- Hides one side of a lamp arm's shoulder joint and keeps fingers out. A second cover meets it at the arm's mid-plane, z = 0.
- Datum: an M3 thread at (0, 0) in a steel side plate, outer face at z = 13.5. x points to the rear, y up. The bracket lies within x = -25 to 14 and y = -25.5 to 30.
- Two 14 mm square links turn on pivots at (7.5, 22) and (-15.5, 1.3), from 21° behind upright to 15° below level in front. They and their spacers reach z = 10.5.
- At the first pivot is a rivet head, 1.5 high. At the second is a hexagon bolt head, 8 across flats and 3.5 high, which mustn't turn when its nut on the far side is reset.
- An 11.9 mm spigot leaves downward at x = 18.5, z = 0.
- A 3.5 mm lead comes out of the rear face of the link on the first pivot, 11.5 mm from that pivot, through a bushing that stands out 3.5 mm. It hangs down behind the joint and must stay free as the link turns.
- Indoor use, wiped clean; 20,000 a year.

This is a moulded ABS shell with 1.8 mm walls, 59 mm wide, with a round top that follows the joint. Its sides have draft, so it leaves a simple mould.

The links need a wide sweep in front and above. I cut the rim away there up to z = 10.8, which clears them by 0.3 mm and leaves the outer face whole. A half-round notch in the bottom wall clears the spigot by 0.3 mm.

In front, the two covers leave a slot 21.6 mm wide, and as the arm comes down the link on the second pivot closes to about 4 mm from the slot's bottom edge, which would crush a finger. A wall on this cover would stand in the links' way, so I ask the link's designer for a round shield fixed to that link. It is 14 mm wide and 18.5 mm in radius about the pivot, and runs 165° from the link's front face round past its end, so that it fills the slot below the link wherever the arm stands. It clears the slot's bottom edge by 0.8 mm and leaves 3.8 mm at each side, too narrow for a finger. The link has no such shield yet, and without it the joint does not keep fingers out, so the link must get it before the cover is made.

One M3 screw holds the cover. Its well runs down to the steel plate and leaves a 1.5 mm seat under the head, so tightening presses plastic on steel and does not bend the face. Around the bolt head stands a 12 mm boss with a hexagonal socket, which keeps the bolt still while the far nut is turned. A raised ring on the face gives the joint its round cap.

CAD program (CadQuery, mm):

```python
"""Near shoulder cover."""

from math import cos, radians, sin, tan
import cadquery as cq

SPIGOT_D = 11.9
SPACING = 31
ELBOW_TILT = 24
SHOULDER_T = 3
INSIDE = 10.5  # from the middle to the side plates
SHOULDER_C = (-11, 757)  # pivot of the cord link
HOUSING_X, HOUSING_Z, HOUSING_R, HOUSING_W, HOUSING_LOW, HOUSING_ARC = -18.5, 735, 29.5, 19, 28, 8
JOINT_WALL = 1.5


def toward(point, length, angle):
    return (point[0] + length * cos(radians(angle)), point[1] + length * sin(radians(angle)))


SHOULDER_D = toward(SHOULDER_C, SPACING, 270 - 2 * ELBOW_TILT)
SHOULDER_HOLES = [(x - HOUSING_X, z - HOUSING_Z) for x, z in (SHOULDER_C, SHOULDER_D)]


def peg(place, d, tip, root, draft=0.6):
    """Drafted boss or cored hole: d across at the height tip, and wider up toward root."""
    height = root - tip
    cone = cq.Solid.makeCone(d / 2, d / 2 + height * tan(radians(draft)), height, cq.Vector(*place, tip))
    return cq.Workplane(obj=cone)


def housing_body(wall):
    r = HOUSING_R - wall
    low, high = wall - HOUSING_LOW, HOUSING_ARC + r
    face = (
        cq.Sketch()
        .polygon([(-r, low), (r, low), (r, high), (-r, high), (-r, low)])
        .vertices("<Y")
        .fillet(4 - wall)
        .reset()
        .vertices(">Y")
        .fillet(r - 0.2)
        .reset()
    )
    return (
        cq.Workplane("XY")
        .placeSketch(face)
        .extrude(HOUSING_W - wall, taper=1)
        .faces(">Z")
        .edges()
        .fillet(3 - wall)
    )


def friction_seat(body, place, floor):
    """In a joint cover: the socket that holds the bolt's head."""
    socket = cq.Workplane("XY", origin=(*place, floor - 3)).polygon(6, 2 * 4.75).extrude(3.1)
    return body.union(peg(place, 12, floor - 2.5, floor + 0.5)).cut(socket)


def screw_well(body, place, plate, face):
    """In a joint cover: the sunk seat of its middle screw."""
    hole = cq.Workplane("XY").center(*place).circle(3.3 / 2).extrude(100, both=True)
    return (
        body.union(peg(place, 9, plate, face - 0.5))
        .cut(peg(place, 6.2, plate + JOINT_WALL, face + 3, 1))
        .cut(hole)
    )


rim_profile = (
    cq.Sketch()
    .polygon(
        [
            (17, HOUSING_W - 2),
            (27.1, HOUSING_W - 2),
            (27, HOUSING_W),
            (24.5, HOUSING_W + 2.6),
            (17, HOUSING_W),
            (17, HOUSING_W - 2),
        ]
    )
    .vertices(">Y")
    .fillet(3)
    .reset()
)
rim = cq.Workplane("XZ").placeSketch(rim_profile).revolve(360, (0, 0, 0), (0, 1, 0))

# the links swing here, and so will the round shield asked for on the front one
links = (
    cq.Workplane("XY")
    .polyline([(-35, -14), (0, -14), (0, 10), (35, 10), (35, 45), (-35, 45)])
    .close()
    .extrude(INSIDE + 0.3, taper=1)
)

spigot = (
    cq.Workplane("XZ", origin=(-HOUSING_X, -HOUSING_LOW, 0))
    .circle(SPIGOT_D / 2 + 0.3)
    .extrude(3, both=True)
)

cover = housing_body(0).union(rim).cut(housing_body(JOINT_WALL + 0.3)).cut(links).cut(spigot)
cover = screw_well(cover, (0, 0), INSIDE + SHOULDER_T, HOUSING_W)
cover = friction_seat(cover, SHOULDER_HOLES[1], HOUSING_W - JOINT_WALL - 0.3)

result = cover
```
